A furnace inside an etcher needs an outer skin in two halves; this is the left one. It guards 200 V terminals low inside, lets cooling air rise behind it, and comes off alone for service.

Datum: furnace axis and the skin's lower edge; the halves meet on a front-to-rear plane through the axis.
- Three octagonal pans, 369.6 mm across flats, have their tops at 18, 74 and 347 mm and edges folded down 18 mm. M4 threads lie 10 mm below each top, in the middle of each slanted face and 21 mm beside the joint.
- A probe's boss with a 19 mm spigot is welded on the front slanted face, at its middle, 280 mm up.
- An M4 earth stud is welded on the inside of the face that lies parallel to the joint, 38 mm up and 15 mm in front of the axis. A 4 mm² strap joins it to the lowest pan.
- Insulation inside is 340 mm across. Holes in the middle pan pass the air.
- The nearest chamber wall is 265 mm from the axis.

I estimate 120 °C at the rim, in alkaline vapour. 12 a year.

The pans are octagonal, so the skin follows them with four 45° bends and needs no rolling. I use DC01 sheet, 1.21 mm thick, laser-cut, folded and powder coated against the vapour. It is 347 mm high, and both halves together measure 372 mm across flats.

Air enters low, rises in the 15 mm between insulation and skin, and leaves high. Each slanted face has three slots at the bottom and three at the top, 80 x 3 mm. The lower ones open between the first two pans, and the upper ones end below the top pan's folded edge, so no slot is blocked. At 3 mm no finger gets to the terminals.

Twelve 4.5 mm holes match the M4 threads. Two more lie beside the joint, 183 mm up. Each edge stops 0.75 mm short of the joint's plane, so a half that is folded slightly wide does not push against its neighbour.

The boss's hole is 19.2 mm, which locates the spigot for welding.

The earth stud needs no hole. Paint can keep the screws from earthing the skin, so the stud is welded on before the coat and masked, and its strap must be on whenever the furnace has power.

The model, in FreeCAD:

```python
"""Left casing."""

import math
import FreeCAD as App
import Part
from FreeCAD import Vector

THIN = 1.21
CLEAR = {3: 3.4, 4: 4.5, 5: 5.5, 6: 6.6, 8: 9}  # clearance holes
UP = Vector(0, 0, 1)
FRONT = Vector(0, 1, 0)
SIDES = (-1, 1)
CASING_AF, CASING_H, CASING_SEAM = 372, 347, 1.5
PAN_LIP = 18
PAN_SCREW = 10
BASE_PAN_H, HEARTH_H = PAN_LIP, 74
SEAM_SCREW, SEAM_HOLE_H = 21, (HEARTH_H - PAN_SCREW, 183)
SLOT_L, SLOT_W, SLOT_PITCH, SLOT_H = 80, 3, 11, (34, 309)
DIAGONALS = (45, 135, 225, 315)
BOSS_SPIGOT = 19
LIMIT_PROBE = (135, 280, 80, 0)


def polar(r, angle, z=0, about=(0, 0)):
    return Vector(about[0] + r * math.cos(math.radians(angle)), about[1] + r * math.sin(math.radians(angle)), z)


def drill(point, d, depth, way=UP):
    return Part.makeCylinder(d / 2, depth, point, way)


def slot(x, z, length, width, depth, angle):
    """A level slot cut outward from x, turned to the face at angle."""
    u, v = (length - width) / 2, width / 2
    a, b = Vector(x, -u, z - v), Vector(x, u, z - v)
    c, d = Vector(x, u, z + v), Vector(x, -u, z + v)
    outline = Part.Wire([
        Part.LineSegment(a, b).toShape(),
        Part.Arc(b, Vector(x, u + v, z), c).toShape(),
        Part.LineSegment(c, d).toShape(),
        Part.Arc(d, Vector(x, -u - v, z), a).toShape(),
    ])
    return Part.Face(outline).extrude(Vector(depth, 0, 0)).rotated(Vector(0, 0, 0), UP, angle)


def half_octagon(r, side):
    """The corners of half the casing, r from the middle to each flat."""
    k = r * math.tan(math.radians(22.5))
    line = ((CASING_SEAM / 2, -r), (k, -r), (r, -k), (r, k), (k, r), (CASING_SEAM / 2, r))
    return [Vector(side * x, y, 0) for x, y in line]


def casing_screws(height, seam, r):
    """Places round the furnace, with the way outward: one on each slanted face, and a pair at each seam."""
    places = [(a, 0) for a in DIAGONALS] + [(a, s * SEAM_SCREW) for a in (90, 270) for s in SIDES if seam]
    return [(App.Rotation(UP, a).multVec(Vector(r, u, height - PAN_SCREW)), polar(1, a)) for a, u in places]


def on_probe(probe, r, floor=0):
    """The point of a probe's line that lies r along its bearing, with its height taken from floor."""
    bearing, height, _, aside = probe
    return polar(r, bearing, height - floor, about=polar(aside, bearing + 90))


side = -1
probe = LIMIT_PROBE

r = (CASING_AF - THIN) / 2
screws = [place for h, seam in ((BASE_PAN_H, True), (HEARTH_H, False), (CASING_H, True)) for place in casing_screws(h, seam, r)]

# bent sheet
points = half_octagon(r + THIN / 2, side) + half_octagon(r - THIN / 2, side)[::-1]
casing = Part.Face(Part.makePolygon(points + points[:1])).extrude(UP * CASING_H)
bends = [
    e for e in casing.Edges
    if e.BoundBox.ZLength > CASING_H / 2 and side * e.CenterOfMass.x > CASING_SEAM
]
corner = r / math.cos(math.radians(22.5))
inside = [e for e in bends if math.hypot(e.CenterOfMass.x, e.CenterOfMass.y) < corner]
outside = [e for e in bends if math.hypot(e.CenterOfMass.x, e.CenterOfMass.y) > corner]
inside_places = [e.CenterOfMass for e in inside]
casing = casing.makeFillet(2 * THIN, outside)
inside = [e for e in casing.Edges if any(e.CenterOfMass.distanceToPoint(p) < 0.01 for p in inside_places)]
casing = casing.makeFillet(THIN, inside)

cuts = []
for a in (90 - side * 45, 270 + side * 45):
    for h in SLOT_H:
        for n in (-1, 0, 1):
            cuts.append(slot(r - THIN, h + n * SLOT_PITCH, SLOT_L, SLOT_W, 2 * THIN, a))
for point, way in screws:
    if side * point.x > 0:
        cuts.append(drill(point - way * THIN, CLEAR[4], 2 * THIN, way))
for h in SEAM_HOLE_H:
    cuts.append(drill(Vector(side * SEAM_SCREW, -CASING_AF / 2 - 1, h), CLEAR[4], CASING_AF + 2, FRONT))
cuts.append(drill(on_probe(probe, 0), BOSS_SPIGOT + 0.2, CASING_AF, polar(1, probe[0])))

result = casing.cut(cuts)
Part.show(result)
```
